In each wing of a survey drone (400 ribs a year) this rib stands with its middle 404 mm from the centreline and passes the loads of a rotor boom into the wing. With y aft from the nose and z from the floor, it fills an aerofoil from y = 341, 415 long, 47 deep at y = 436 and 37 at y = 560, and it meets joiner sleeves of 21.6 at (436, 174.5) and 13.6 at (560, 158), spar webs with two 10 mm tabs, one above the other, at y = 457 under 10 x 1 caps along both skins, a shelf's 20 x 3 tab at (521, 164), sloping 5°, and a 13 mm cable loom at (497, 178). Boom saddles bear on its outboard face with 3 mm pins, 3.5 long, at (417, 170), (417, 179) and (670, 157); the front pair carries 81 N, and the single rear pin 64 N.

Almost everything here is a hole in the right place, so I laser-cut the rib from birch plywood. The pins set the thickness: 4 mm takes their full 3.5 mm length. Two pins under 81 N then bear 81 / (2 x 3 x 3.5) = 3.9 MPa. The single rear pin is worse off, at 64 / (3 x 3.5) = 6.1 MPa, but birch plywood bears several times that.

The sleeves get holes of 21.8 and 13.8 mm, which leave 0.1 mm of glue all round. One slot, 20.3 high, takes both spar tabs, so the webs from either side meet in the rib. Notches at top and bottom let the carbon caps run through unbroken. The shelf's slot is 3.55 high, since a sloping tab needs more than its own thickness.

The outline begins 12 mm behind the leading edge, where the skins are joined, and ends at 93% of the chord, before it gets too thin to be useful.

The weak spot is under the rear sleeve, where less than 3 mm of wood remains above the skin. That sleeve's end wants a metal ring on the rib's face.

The model, in CadQuery:

```python
"""Inner boom rib, drawn flat: x is the brief's y, y is its z, and z = 0 is the middle of the thickness."""

import math
import cadquery as cq

UP, DOWN = 1, -1
BOND = 0.12  # glue line between a skin and what lies on it
TOUCH = 0.03  # glue line where a square-cut edge meets a sloping face
SEAM = 0.06  # half the glue line between an upper and a lower skin
ROOT = 200  # wing seam
TIP = 1010  # winglet seam
CHORD_STEPS = (0, 0, 0.08, 0.24, 0.44, 0.64, 0.84, 1, 1)
ROOT_ROW = (231, 702, 179, 142, (10, 27, 32, 27, 17, 7, 0.3), (5, 18, 25, 23, 17, 8, 0.3))
TIP_ROW = (666, 913, 190, 179, (5, 13, 15, 12, 8, 3, 0.3), (3, 9, 12, 11, 8, 4, 0.3))
MAIN_TUBE = dict(y=436, z=174.5, d=20)
REAR_TUBE = dict(y=560, z=158, d=12)
SLEEVE_PLAY, SLEEVE_WALL = 0.2, 0.7
PLUG_Y = 497
PLUG_Z = 158
PLY, THICK_PLY, PLAY = 3, 4, 0.2
ROOT_RIB = ROOT + THICK_PLY / 2
TIP_RIB = 994
MAIN_SPAR = 0.28
SPAR_CAP, CAP_BOND, SPAR_TAB = (860, 10, 1), 0.2, 10
LOOM_D, LOOM_RISE = 14, ((230, PLUG_Z), (390, 178))  # the loom's way along the line of the connector: x and z where it begins and ends to rise
RIB_NOSE = 12
BOOM_X = 428
BOOM_Z = 132
BOOM_ROLL = 5
SADDLE_YS = (417, 670)  # front and rear saddle
SADDLE_HALF = 22
SADDLE_PINS = ((38, 47), (25,))
SADDLE_PIN_HOLE = 3.2
BOOM_RIB = BOOM_X - SADDLE_HALF - THICK_PLY / 2
BOOM_ENTRY = 521
BOOM_MOUTH_Z = 24
SHELF_TAB = 20


def blend(values, t):
    """A clamped cubic B-spline over these control values, at t from 0 to 1."""
    spans = len(values) - 3
    knot = lambda k: min(max(k - 3, 0), spans) / spans
    first = min(max(int(t * spans), 0), spans - 1)
    d = list(values[first:first + 4])
    for level in (1, 2, 3):
        for j in range(3, level - 1, -1):
            a, b = knot(first + j), knot(first + j + 4 - level)
            d[j] = d[j - 1] + (d[j] - d[j - 1]) * (t - a) / (b - a)
    return d[3]


def solve(rising, goal, low=0.0, high=1.0):
    """Where a rising function reaches its goal."""
    for _ in range(14):
        middle = (low + high) / 2
        low, high = (middle, high) if rising(middle) < goal else (low, middle)
    a, b = rising(low), rising(high)
    return low + (high - low) * min(max((goal - a) / (b - a), 0), 1)


def station(x):
    """The row of the cage at x, as one flat list without x: straight in the wing."""
    root, tip = ((*r[:4], *r[4], *r[5]) for r in (ROOT_ROW, TIP_ROW))
    return [a + (b - a) * (x - ROOT) / (TIP - ROOT) for a, b in zip(root, tip)]


def chord_y(x, share):
    front, back = station(x)[:2]
    return front + (back - front) * share


def along(share):
    """The section's parameter at a share of the chord."""
    return solve(lambda v: blend(CHORD_STEPS, v), share)


def rise(x, v, side):
    return blend((0, *(station(x)[4:11] if side == UP else station(x)[11:]), 0), v) + SEAM


def inner(x, v, side):
    share, row = blend(CHORD_STEPS, v), station(x)
    return cq.Vector(x, chord_y(x, share), row[2] + (row[3] - row[2]) * share + side * rise(x, v, side))


def normal(x, v, side):
    spanwise = inner(x + 0.05, v, side) - inner(x - 0.05, v, side)
    return spanwise.cross(inner(x, v + 1e-4, side) - inner(x, v - 1e-4, side)).normalized() * side


def skin(x, v, side, out=0.0):
    """A point of the upper or lower skin, so far outside its inner surface."""
    return inner(x, v, side) + normal(x, v, side) * out


def over(x, y, side, out):
    """Station and parameter of the skin's point that lies over or under x, y."""
    at_x, at_y = x, y
    for _ in range(4):
        front, back = station(at_x)[:2]
        found = at_x, along((at_y - front) / (back - front))
        point = skin(*found, side, out)
        at_x, at_y = at_x + x - point.x, at_y + y - point.y
    return found


def height(x, y, side, out=0.0):
    return skin(*over(x, y, side, out), side, out).z


def middle(x, y):
    return (height(x, y, UP) + height(x, y, DOWN)) / 2


def rib_web(x, thick, end, nose=RIB_NOSE, count=22, room=BOND):
    """The outline of an upright plate that fills the room between the skins."""
    start = chord_y(x + thick / 2, 0) + nose
    runs = [start + (end - start) * (0.3 * k / count + 0.35 * (1 - math.cos(math.pi * k / count))) for k in range(count + 1)]
    top, bottom = (
        [(y, side * min(side * height(x + k * thick / 2, y, side, -room) for k in (-1, 1))) for y in runs]
        for side in (UP, DOWN)
    )
    return (
        cq.Workplane("XY")
        .moveTo(*top[0])
        .spline(top[1:], includeCurrent=True)
        .lineTo(*bottom[-1])
        .spline(bottom[-2::-1], includeCurrent=True)
        .close()
    )


def crossing(share, own, other):
    """Width of a halving slot in a plate of thickness own, where a rib and the spar cross."""
    way = cq.Vector(TIP - ROOT, chord_y(TIP, share) - chord_y(ROOT, share), 0).normalized()
    return (other + own * way.y) / way.x + PLAY


def sleeve_d(tube):
    return tube["d"] + SLEEVE_PLAY + 2 * SLEEVE_WALL


def window(x, front, back, margin=6.5):
    """A lightening slot of a rib, along its middle line."""
    z_front, z_back = middle(x, front), middle(x, back)
    wide = min(height(x, y, UP) - height(x, y, DOWN) for y in (front, back)) - 2 * margin
    length = math.hypot(back - front, z_back - z_front) + wide
    angle = math.degrees(math.atan2(z_back - z_front, back - front))
    return (
        cq.Workplane("XY")
        .moveTo((front + back) / 2, (z_front + z_back) / 2)
        .slot2D(length, wide, angle)
        .extrude(THICK_PLY, both=True)
    )


def cap_notch(x, thick, side):
    """Room for the spar's cap under the upper or over the lower skin."""
    y, half = chord_y(x, MAIN_SPAR), crossing(MAIN_SPAR, thick, SPAR_CAP[1]) / 2
    cap = (ROOT_RIB + TIP_RIB) / 2, along(MAIN_SPAR), side
    back, up = skin(*cap, -CAP_BOND - SPAR_CAP[2] - TOUCH), normal(*cap)
    level = lambda at_x, at_y: back.z - ((at_x - back.x) * up.x + (at_y - back.y) * up.y) / up.z
    floor = [(at, side * min(side * level(x + k * thick / 2, at) for k in (-1, 1))) for at in (y - half, y + half)]
    return (
        cq.Workplane("XY")
        .polyline([*floor, *((at, z + side * 5) for at, z in floor[::-1])])
        .close()
        .extrude(THICK_PLY, both=True)
    )


BOOM = cq.Location((BOOM_X, 0, BOOM_Z), (0, 1, 0), BOOM_ROLL)
SHELF_Z = BOOM_MOUTH_Z + THICK_PLY
ROLL_SLOPE = math.tan(math.radians(BOOM_ROLL))

tab_x, _, tab_z = (BOOM * cq.Location((0, BOOM_ENTRY, SHELF_Z + PLY / 2))).toTuple()[0]
spar_y = chord_y(BOOM_RIB, MAIN_SPAR)

rib = (
    rib_web(BOOM_RIB, THICK_PLY, chord_y(BOOM_RIB, 0.93))
    .moveTo(MAIN_TUBE["y"], MAIN_TUBE["z"])
    .circle(sleeve_d(MAIN_TUBE) / 2 + PLAY / 2)
    .moveTo(REAR_TUBE["y"], REAR_TUBE["z"])
    .circle(sleeve_d(REAR_TUBE) / 2 + PLAY / 2)
    # A rib's slot for the tabs of the spar's webs, one above the other.
    .moveTo(spar_y, middle(BOOM_RIB, spar_y))
    .rect(crossing(MAIN_SPAR, THICK_PLY, PLY), 2 * (SPAR_TAB + PLAY / 2) + PLAY / 2)
    .moveTo(BOOM_ENTRY, tab_z + (tab_x - BOOM_RIB) * ROLL_SLOPE)
    .rect(SHELF_TAB + PLAY, PLY + THICK_PLY * ROLL_SLOPE + PLAY)
    .pushPoints([(y, BOOM_Z + z) for y, zs in zip(SADDLE_YS, SADDLE_PINS) for z in zs])
    .circle(SADDLE_PIN_HOLE / 2)
    .moveTo(PLUG_Y, LOOM_RISE[1][1])
    .circle(LOOM_D / 2)
    .extrude(THICK_PLY / 2, both=True)
    .cut(cap_notch(BOOM_RIB, THICK_PLY, UP))
    .cut(cap_notch(BOOM_RIB, THICK_PLY, DOWN))
    .cut(window(BOOM_RIB, 588, 635, 7))
    .cut(window(BOOM_RIB, 374, 392, 7))
)

result = rib
```
